The front wheels of our base hang from a rocking beam. We need the piece that joins a steering actuator to one end of it; 200 a year.

Datum: the steering axis, and the face where the actuator's flange bears from below. Angles start toward the beam.

- Actuator: flange 102 mm across, collar 79.92 up to 16.4 high, then 79 across up to 28. On a 90 mm circle its flange has M4 threads at 75° to 285° in steps of 30°, and plain holes at −30°, 0° and 30°.
- Beam: 31.75 wide, underside 13.94 high, starting 62 from the axis, with 6.6 mm holes at 70 and 90 for M6 bolts from above.
- Room: 62 mm radius round the axis, and a strip 62 wide reaching 102 toward the beam.

In a skid the tyre, 167 mm below, brings 500 N up and 400 N sideways. The beam's pivot is 200 mm from the axis.

The piece must turn a round flange load into bending of a beam, within a low, narrow space. I mill it from 6061 plate: bore and beam seat are cut in one set-up, with the finished underside as datum, so the actuator stands true to the beam.

The ring is 110 mm across and 7.94 thick. Alone it would bend where it meets the arm, so a fork 26 mm high reaches round the actuator and runs back as two 6 mm ribs beside the beam. The beam lies in a seat 31.9 wide, which keeps it square, and two M6 threads hold it.

Eight plain holes take the screws from above. The fork covers the ring on the beam's side, where a sideways push tries to open the joint. There I thicken its foot to 9 mm, up to 13 high, and tap three M4 threads from below, 8.5 deep. The fork's tips fall at 45°, so the stiffness fades out instead of ending in a step.

The part in CadQuery (millimetres):

```python
"""Rocker end."""

import math
import cadquery as cq

PITCH = {2: 0.4, 2.5: 0.45, 3: 0.5, 4: 0.7, 5: 0.8, 6: 1, 8: 1.25}
CLEAR = {2: 2.2, 2.5: 2.9, 3: 3.4, 4: 4.5, 5: 5.5, 6: 6.6, 8: 9}
DECK_T = 7.94
DECK_TOP = 175
DECK_Z = DECK_TOP - DECK_T


def circle(diameter, count, start=0):
    return [(diameter / 2 * math.cos(a), diameter / 2 * math.sin(a)) for a in (math.radians(start + k * 360 / count) for k in range(count))]


RING_D, RING_BORE, RING_PCD = 110, 80, 90
RING_HOLES = circle(RING_PCD, 12, 15)
RING_SCREWS = RING_HOLES[2:10]
END_L, END_W, END_H, END_FLOOR, RIB_T = 98, 52, 26, 16, 6
RIB_R, RIB_START, SLOPE_X, CHANNEL = 50, 18, 36, (54, END_W - 2 * RIB_T)
RIB_FOOT_T, RIB_FOOT_H, RIB_THREAD = 9, 13, 8.5  # the fork's foot is thicker toward the actuator, and takes three of the mount's screws
BEAM_W = 31.75
BEAM_Z = 181
END_SEAT, BEAM_SEAT = BEAM_Z - DECK_Z, (57, BEAM_W + 0.15)
END_BOLTS = [(70, 0), (90, 0)]
LEAD_IN = 0.4
MOUNT_CLEAR = circle(RING_PCD, 12)
RIB_SCREWS = [MOUNT_CLEAR[k] for k in (-1, 0, 1)]  # at the front these close the screw circle from below, where the fork covers the ring


def drills(places, d, depth):
    """Round cutters that reach up from the underside."""
    return cq.Workplane("XY").pushPoints(places).circle(d / 2).extrude(depth)


def core_depth(m, depth):
    """How deep the tap drill goes for a blind thread."""
    return depth + 2 * PITCH[m]


def end_plate(radius, neck_fillet, height):
    """A disc with a straight tongue toward +x."""
    return (
        cq.Workplane("XY")
        .circle(radius)
        .extrude(height)
        .union(cq.Workplane("XY").box(END_L, END_W, height, centered=(False, True, False)))
        .edges("|Z").edges("<X").fillet(neck_fillet)
        .edges("|Z").edges(">X").fillet(2)
    )


def rib(height, thick=RIB_T):
    """The raised part of a rocker end: a fork that embraces the actuator and runs back into the channel."""
    behind = (
        cq.Workplane("XY")
        .box(RING_D, RING_D, height, centered=(False, True, False))
        .translate((RIB_START - RING_D, 0, 0))
    )
    return (
        end_plate(RIB_R, 12, height)
        .cut(cq.Workplane("XY").circle(RIB_R - thick).extrude(height))
        .cut(behind)
    )


def channel(start, width, floor):
    return (
        cq.Workplane("XY")
        .box(END_L - start + 10, width, END_H, centered=(False, True, False))
        .edges("|Z").fillet(4.5)
        .translate((start, 0, floor))
    )


# the fork's tips fall at 45 degrees
slope = (
    cq.Workplane("XZ")
    .polyline([(SLOPE_X, END_H), (SLOPE_X - END_H, END_H), (SLOPE_X - END_H, 0)])
    .close()
    .extrude(RING_D / 2, both=True)
)

end = (
    rib(END_H)
    .union(rib(RIB_FOOT_H, RIB_FOOT_T))
    .cut(slope)
    .union(end_plate(RING_D / 2, 8, DECK_T))
    .cut(channel(*CHANNEL, END_FLOOR))
    .cut(channel(*BEAM_SEAT, END_SEAT))
    .cut(drills([(0, 0)], RING_BORE, DECK_T))
)
end = end.faces("<Z").edges(cq.selectors.NearestToPointSelector((0, 0, 0))).chamfer(LEAD_IN)
end = (
    end.cut(drills(RING_SCREWS, CLEAR[4], DECK_T))
    .cut(drills(RIB_SCREWS, 4, RIB_THREAD))
    .cut(drills(RIB_SCREWS, 4 - PITCH[4], core_depth(4, RIB_THREAD)))
    .cut(drills(END_BOLTS, 6, END_SEAT))
)

result = end
```
